A steel coffee jug needs a handle that stays cool enough to hold over a gas ring. Zero is on the jug's wall at its throat; the wall is a cone that widens 0.1 mm per mm downwards, from 32.4 mm radius, and above the throat it flares out at 28°. Down is measured along the wall, and out square to it.

- Slides onto a steel bracket, 9.8 mm wide, that reaches 14.8 mm out and lies 2.5 to 11.5 mm down. From 7.3 mm out its top slopes down at 18°, to 4.9 mm down at its end. Two ears, within 7.3 mm of the wall, rise past the top to a hinge.
- The bracket's tab has a flat underside 16 mm down, rising 0.6° outwards, with an M3 thread 8.5 mm out.
- A plate under the bracket, 13 x 28 mm and 1.2 mm thick, ends 29.5 mm down.
- Room for fingers: 30 mm. Reach no more than 55 mm from the wall.
- 20 N lifting, 40 N sideways.
- The open lid leans on its top. Washed often, so water must drain.
- 200,000 a year.

Heat rules out common thermoplastics, so it is phenolic, compression moulded and parted on its middle plane.

The root is 16 mm wide and goes out, then bends down to a grip that ends 76 mm down the wall from the throat. This keeps it about 41 mm from the wall at most, with over 30 mm for fingers. The grip is some 7 mm thick and 10 mm wide halfway down, tapering to its tip.

A pocket in the root takes the bracket. It has 0.1 mm each side at its deep end, so the bracket's cheeks stop the handle twisting, and it opens by 0.6° a side so that the core can draw. One notch lets both ears through.

Under the tab, 3 mm of plastic is clamped by an M3 screw, its head sunk in a 6.2 mm bore from below where it can't be seen. The root follows the cone and bears on it beside the plate. A 3 mm groove drains the pocket downwards.

CAD program (FreeCAD, mm):

```python
"""Handle. Zero is on the wall at the throat; x runs out square to the wall, z up along it. The collector is the jug."""

from math import atan2, degrees, radians, sin, tan
import FreeCAD as App
import Part
from FreeCAD import Vector

JOINT_Z = 60
BASE_R, BASE_FILLET = 43.3, 1.6
WAIST_R, WAIST_H, WAIST_FILLET = 32.4, 108, 2
FLARE = 28
FLARE_H = 15
SEAM_R = 39.8
TAPER = degrees(atan2(BASE_R - WAIST_R, WAIST_H))
PIN_Z = 6.6
STRIP_T, BEND_R, CHANNEL_W = 1.2, 1.2, 7.4
PLATE_W, PLATE_L, PLATE_Z, PLATE_R, PLATE_CORNER = 13, 28, -15.5, 34, 4.5  # it spreads the handle's load over the thin wall
POST_X = 7.3
CHEEK_X = 14.8
CHEEK_SLOPE = 18
WEB_TOP = -2
TAB_Z = -16
SCREW_X = 8.5
SCREW_HOLE = 3.4
SCREW_GRIP = 3
HEAD_BORE = 6.2
SEAM_PLAY, DRAIN_W, DRAIN_DEPTH = 0.3, 3, 1
POCKET_PLAY, SIDE_PLAY, POCKET_DRAFT = 0.4, 0.2, 0.6
OUTER_R = BEND_R + STRIP_T
BRACKET_W = CHANNEL_W + 2 * STRIP_T
HEEL_X = STRIP_T + OUTER_R
HANDLE = [  # finger side (x, z), back (x, z), width
    ((-3, -31.5), (-4, 1.7), 16), ((1, -31), (-0.5, 1.8), 16), ((4.5, -30.5), (3, 1.7), 16),
    ((6.3, -28), (6.5, 1.4), 15.9), ((9, -25), (10.5, 0.7), 15.6), ((13, -23), (15, -0.7), 15.2),
    ((17, -22.5), (20.5, -3.5), 14.7), ((21.5, -23.5), (26.5, -7.5), 14.2), ((25, -25.5), (32, -13), 13.6),
    ((28.5, -30), (37.3, -22), 13), ((30.6, -37.5), (40, -34.5), 12), ((32.1, -47.5), (40.6, -46.5), 11),
    ((33.4, -57.5), (40.5, -57.5), 10), ((34.6, -67), (40.1, -67), 9), ((35.8, -76), (39.6, -76), 8)]


def pocket_floor(x):
    return TAB_Z + (x - HEEL_X) * tan(radians(POCKET_DRAFT))


def cheek_top(x):
    return WEB_TOP - 0.5 - (x - POST_X) * tan(radians(CHEEK_SLOPE))


MOUNT = App.Placement(Vector(WAIST_R, 0, JOINT_Z + WAIST_H), App.Rotation(Vector(0, 1, 0), -TAPER))
TAB = App.Placement(Vector(SCREW_X, 0, pocket_floor(SCREW_X)), App.Rotation(Vector(0, 1, 0), -POCKET_DRAFT))  # on the bracket
COLLECTOR = [(SEAM_R, 0), (BASE_R, 0, BASE_FILLET), (WAIST_R, WAIST_H, WAIST_FILLET), (WAIST_R + FLARE_H * tan(radians(FLARE)), WAIST_H + FLARE_H)]


def contour(origin, x_dir, y_dir, path):
    """A closed outline; a point's third number is the radius of its corner."""
    points = [origin + x_dir * p[0] + y_dir * p[1] for p in path]
    edges = []
    last = points[0]
    for i in range(1, len(path)):
        corner = points[i]
        if len(path[i]) == 2:
            edges.append(Part.LineSegment(last, corner).toShape())
            last = corner
            continue
        radius = path[i][2]
        before = (points[i - 1] - corner).normalize()
        after = (points[(i + 1) % len(points)] - corner).normalize()
        half_angle = before.getAngle(after) / 2
        setback = radius / tan(half_angle)
        start, end = corner + before * setback, corner + after * setback
        middle = corner + (before + after).normalize() * (radius / sin(half_angle) - radius)
        edges.append(Part.LineSegment(last, start).toShape())
        edges.append(Part.Arc(start, middle, end).toShape())
        last = end
    edges.append(Part.LineSegment(last, points[0]).toShape())
    return Part.Wire(edges)


def upright_rectangle(x, width, bottom, top):
    """A rectangle square to x, centred on the middle plane."""
    return Part.makePolygon([
        Vector(x, -width / 2, bottom), Vector(x, width / 2, bottom),
        Vector(x, width / 2, top), Vector(x, -width / 2, top), Vector(x, -width / 2, bottom)])


def wall_pad(width, length, z):
    """A pad that stands one strip's thickness proud of the collector's wall."""
    centre = Vector(-PLATE_R, 0, z - length)
    wall = Part.makeCylinder(PLATE_R + STRIP_T, 2 * length, centre)
    wall = wall.rotated(centre, Vector(0, 0, 1), 180)  # keeps the seam off the pad
    pad = Part.makeBox(4 * STRIP_T, width, length, Vector(-2 * STRIP_T, -width / 2, z - length / 2))
    corners = [e for e in pad.Edges if abs(e.tangentAt(e.FirstParameter).x) > 0.99]
    return pad.makeFillet(PLATE_CORNER, corners).common(wall)


def handle_body():
    """The solid horn: a round back and a crisper finger side, drafted from its middle plane."""
    rows = [float(i) for i in range(len(HANDLE))]
    finger, back = Part.BSplineCurve(), Part.BSplineCurve()
    finger.interpolate(Points=[Vector(x, 0, z) for (x, z), _, _ in HANDLE], Parameters=rows)
    back.interpolate(Points=[Vector(x, width / 2, z) for _, (x, z), width in HANDLE], Parameters=rows)
    sections = []
    for i in range(2 * len(HANDLE) - 1):
        a, b = finger.value(i / 2), back.value(i / 2)
        half, across = b.y, Vector(b.x, 0, b.z) - a
        depth = across.Length
        across.normalize()
        finger_r, back_r = 1.2 + depth / 50, 1 / (0.9 / half + 1.5 / depth)
        sections.append(contour(a, across, Vector(0, 1, 0), [
            (0, 0), (0.04 * half, half, finger_r), (depth - 0.06 * half, half, back_r),
            (depth, 0), (depth - 0.06 * half, -half, back_r), (0.04 * half, -half, finger_r)]))
    horn = Part.makeLoft(sections, True, False, False, 8)
    tip = min(horn.Faces, key=lambda face: face.CenterOfMass.z)
    return horn.makeFillet(1.1, tip.Edges)


def handle_pocket():
    """What the handle leaves free at its root: the collector's wall, the foot plate, and a drafted pocket for the bracket, notched for its ears and drained."""
    outside = contour(
        Vector(0, 0, 0), Vector(0, 1, 0), Vector(0, 0, 1), [(0, 0), *COLLECTOR[1:], (0, WAIST_H + FLARE_H)])
    collector = Part.Face(outside).revolve(Vector(0, 0, 0), Vector(0, 0, 1), 360)
    collector.Placement = MOUNT.inverse() * App.Placement(Vector(0, 0, JOINT_Z), App.Rotation())

    sections = []
    for x in (-3, CHEEK_X + POCKET_PLAY):
        width = BRACKET_W + SIDE_PLAY + 2 * (CHEEK_X - x) * tan(radians(POCKET_DRAFT))
        floor, top = pocket_floor(x), cheek_top(x) + POCKET_PLAY
        sections.append(upright_rectangle(x, width, floor, top))
    bracket = Part.makeLoft(sections, True)

    spread = 2 * (POST_X + 3) * tan(radians(POCKET_DRAFT))
    ears = Part.makeLoft([
        upright_rectangle(
            POCKET_PLAY - 3, BRACKET_W + POCKET_PLAY + spread, -PIN_Z - spread / 2, PIN_Z + spread / 2),
        upright_rectangle(POCKET_PLAY + POST_X, BRACKET_W + POCKET_PLAY, -PIN_Z, PIN_Z)], True)
    plate = wall_pad(PLATE_W + 2 * SEAM_PLAY, 2 * (PLATE_L + SEAM_PLAY), PLATE_Z - PLATE_L / 2)
    drain = Part.makeBox(
        2 * (STRIP_T + DRAIN_DEPTH), DRAIN_W, PLATE_L,
        Vector(-STRIP_T - DRAIN_DEPTH, -DRAIN_W / 2, TAB_Z + 1 - PLATE_L))
    return collector.multiFuse([bracket, ears, plate, drain])


def handle_bore(length=20):
    """The screw's hole and counterbore, from under the handle's heel."""
    head = Part.makeCone(
        HEAD_BORE / 2 + length * tan(radians(1.5)), HEAD_BORE / 2, length, Vector(0, 0, -length))
    hole = Part.makeCone(SCREW_HOLE / 2 + 0.1, SCREW_HOLE / 2, SCREW_GRIP + 1)
    bore = head.fuse(hole)
    bore.Placement = TAB * App.Placement(Vector(0, 0, -SCREW_GRIP), App.Rotation())
    return bore


result = handle_body().cut(handle_pocket()).cut(handle_bore()).removeSplitter()
Part.show(result)
```
